- Job: give the screws of a gantry's running rail a firm thread on top of a thin-walled frame tube.
- Below: a steel tube 100 mm wide, wall 2 mm, corner radius 5 mm. It may be welded.
- Above: a shim pack, 2 mm thick as a rule but sometimes none, then the rail's foot, a flat 100 mm wide and 6 mm thick.
- Two M8 × 16 screws come down through the foot, 39 mm to each side of the tube's middle. They must not press on the tube.
- The pads stand every 500 mm along the rail. A wheel passes over with up to 2,500 N.
- Indoors, painted with the frame.
- 640 a year.

An M8 thread cut in the tube's own 2 mm wall would have fewer than two turns. The pad supplies the missing depth. It is 10 mm thick because a 16 mm screw through the 6 mm foot reaches 10 mm down when no shim is fitted, and so ends level with the tube. With 2 mm of shims, 8 mm of thread remain.

Holes that stop at the tube's wall would miss the need. With no shim there is then no gap under the screw, which may be 0.35 mm over length and presses on the tube instead of clamping the foot; nor can a tap cut full thread down to a closed bottom. So once the pad is welded on, each hole is drilled at 6.8 mm through the pad and on through the tube's 2 mm wall, and tapped M8 through both in one pass. A long screw runs on into the wall's thread. The wall's share is asked of the tube's designer: two M8 holes right through it under each pad, 39 mm to each side of the tube's middle.

It is a piece of S235 flat bar, 100 wide like the tube and the rail's foot, sawn 60 long, and it welds readily to the tube. Laser cutting would add nothing to a plain rectangle. The only features are the two holes, 78 apart, which leave 11 mm from centre to edge. They are drilled and tapped after welding, in line along each 4 m module, so that welding cannot pull them out of place. The model shows the pad's share of each thread as a plain hole of its full 8 mm.

CAD program (OpenSCAD, mm):

```openscad
// Rail pad.

$fn = 96;

MAIN_W = 100;
PAD_T = 10;
PAD_L = 60;
RAIL_SCREW_X = 39;
eps = 0.01;

module rail_pad() {
    difference() {
        translate([-MAIN_W / 2, -PAD_L / 2, 0])
            cube([MAIN_W, PAD_L, PAD_T]);
        // M8, tapped after welding, on through the tube's wall
        for (x = [-RAIL_SCREW_X, RAIL_SCREW_X])
            translate([x, 0, -eps])
                cylinder(d = 8, h = PAD_T + 2 * eps);
    }
}

rail_pad();
```
